Over each track of a sprayer lies a deck that keeps mud off the machinery and carries three swaying lances and the cable harness; 200 are needed a year. Distances are from the machine's centreline and from the middle of its wheels: the hull wall stands 357 mm out, from 872 ahead to 943 behind, and the cover's skirt closes in at 528.5 mm, then slants in from 846 behind to 360 mm out at 972 behind. The lances' stations are 15, 205 and 395 mm behind the middle; each has two feet with M6 screws, 412 and 452 mm out and 41.5 mm before and behind the station. Five M6 cable clips follow a line 398 mm out. A rim and two gussets are welded underneath, and a stalled sway drive pulls on the feet with 500 N, amid mud and spray.

The deck is a flat plate of 3 mm S235. Its stiffness comes from the rim and gussets below, so it needs no folds of its own, and the lances' feet get a level seat.

It starts at the hull wall's inner face, so that it lies on top of the wall and can be welded along it, and reaches out to 528.5 mm, just inside the skirt. The front corner is rounded to 70 mm, a radius the rim's strip can be rolled to. Behind 840 mm the edge runs in to 388 mm at the tail.

Seventeen holes of 6.6 mm take the M6 screws: four at each lance station and five for the clips. All are cut in the same laser run as the outline, so the three stations stay in line. A flat plate can be turned over, and one part therefore fits both sides.

CAD program (build123d, mm):

```python
"""Fender."""

from build123d import *

SIDES = (1, -1)  # outer and inner screw of a foot
hull_x = 360
hull_t = 3
rear_side_t = 6
inner_x = hull_x - hull_t
deck_x = 528.5
deck_corner = 70
nose_y = -872
tail_y = 943
rim_end = 840
lance_ys = (15, 205, 395)
housing_x = inner_x + rear_side_t
pivot_x = 432
block_size = (44, 48, 36)
foot_screws = (20, 18)
bush_flange = 1
end_play = 0.5
clip_reach = 20
clip_x = 378
clip_ys = (-215, -70, 110, 300, 490)
CUT = Mode.SUBTRACT


def outline(points, plane=Plane.XY):
    """A closed sketch through corners (a, b), or (a, b, radius) where they are rounded."""
    with BuildSketch(plane) as sketch:
        Polygon(*[p[:2] for p in points], align=None)
        for corner in points:
            if len(corner) == 3:
                fillet(sketch.vertices().sort_by_distance((*corner[:2], 0))[0], corner[2])
    return sketch.sketch


def circles(places, d, plane=Plane.XY):
    with BuildSketch(plane) as sketch:
        with Locations(*[tuple(p) for p in places]):
            Circle(d / 2)
    return sketch.sketch


def pierce(sketch, reach=30):
    extrude(sketch, amount=reach, both=True, mode=CUT)


block_half = block_size[0] / 2 + end_play + bush_flange
foot_stations = [(y + way * block_half, way) for y in lance_ys for way in (-1, 1)]
foot_screw_places = [(pivot_x + s * foot_screws[0], y + way * foot_screws[1]) for y, way in foot_stations for s in SIDES]
clip_screw_places = [(clip_x + clip_reach, y) for y in clip_ys]

with BuildPart() as fender:
    extrude(outline([(inner_x, nose_y), (deck_x, nose_y, deck_corner), (deck_x, rim_end), (housing_x + 25, tail_y), (inner_x, tail_y)]), amount=hull_t / 2, both=True)
    pierce(circles(foot_screw_places + clip_screw_places, 6.6))

result = fender.part
```
